A roll of thermal paper lies loose in a printer and turns as the paper is drawn off its top, forward and up. Design the seat it turns in. The user drops the roll in through a door at the front and later lifts the empty core out with one finger.

Datum: the printer's steel floor, straight below the axis of a full roll.
- Roll: 110 mm wide, 50 mm across when full, 0.17 kg. It must stay in place as it shrinks.
- Floor: painted after assembly. It has a notch 30 mm wide, from its front edge to 7 mm behind the datum, through which the finger reaches; keep that open. The floor ends 20 mm ahead of the datum, where the door's lower edge swings.
- Side plates: 57 mm left and right.
- Stepper motor: begins 32 mm behind the datum.

Quantity: 60 a year.

The roll needs a seat that keeps it in place at any diameter and lets it turn. A strip with a flat bottom and two sides at 45° does that: a full roll rests on the bottom and fits closely between the sides, and a smaller one stays between them.

- **Front side, 7.7 mm high.** It ends just below the point where a full roll would touch it, so the roll is held but drops in easily over it. It stays 2 mm behind the floor's front edge, clear of the door.
- **Rear side, 16.7 mm high.** It stops a roll that is pushed in too far, and ends 5 mm short of the motor.
- **Width 112 mm.** This carries the whole roll and leaves 1 mm to each side plate.
- **Notch.** It repeats the floor's, 30 mm wide and open to the front.

The load is only 1.7 N, so 1 mm DC01 is enough. It is laser cut, brushed, folded twice, spot welded to the floor and powder coated with it. The brushing rounds all cut edges by 0.3 mm on both faces, while the blank is still flat. Left square, they would be too sharp: the finger reaches past them in the notch, and a roll of 46 to 50 mm rubs on the front side's top edge. The program draws them square.

The part in build123d (millimetres):

```python
"""Paper trough."""

import math
from build123d import *

CHEEK_IN = 57
ROLL_D = 50
TROUGH_T = 1  # the blank's cut edges are brushed round by 0.3 before it is folded; they are drawn square
TROUGH_LIPS = (7, 16)
FINGER_NOTCH, FINGER_REACH = 30, 7  # in floor and trough, to so far behind the middle of the roll: a finger lifts it out


def fold(points, t, r=None):
    """Section of a folded sheet. The points follow one face, the metal lies to their left; r is the inside radius, t if left out."""
    r = r or t
    spots = [Vector(*p) for p in points]
    ways = [(b - a).normalized() for a, b in zip(spots, spots[1:])]
    lefts = [Vector(-w.Y, w.X) for w in ways]
    others = [p + (a + b) * (t / (1 + a.dot(b))) for p, a, b in zip(spots, [lefts[0], *lefts], [*lefts, lefts[-1]])]
    with BuildSketch() as section:
        with BuildLine():
            Polyline(*spots, *others[::-1], close=True)
        make_face()
        for spot, other, a, b in zip(spots[1:], others[1:], ways, ways[1:]):
            outer, inner = (spot, other) if a.cross(b).Z > 0 else (other, spot)
            fillet(section.vertices().sort_by_distance(inner)[0], r)
            fillet(section.vertices().sort_by_distance(outer)[0], r + t)
    return section.sketch


def finger_notch(y):
    with BuildSketch() as notch, Locations((0, y + FINGER_REACH)):
        RectangleRounded(FINGER_NOTCH, ROLL_D, 8, align=(Align.CENTER, Align.MAX))
    extrude(notch.sketch, amount=ROLL_D / 4, mode=Mode.SUBTRACT)


flat, (front, back) = (ROLL_D / 2 + TROUGH_T) * math.tan(math.radians(22.5)), TROUGH_LIPS
with BuildPart() as trough:
    extrude(Plane.YZ * fold([(-flat - front, front), (-flat, 0), (flat, 0), (flat + back, back)], TROUGH_T), amount=CHEEK_IN - 1, both=True)
    finger_notch(0)

result = trough.part
```
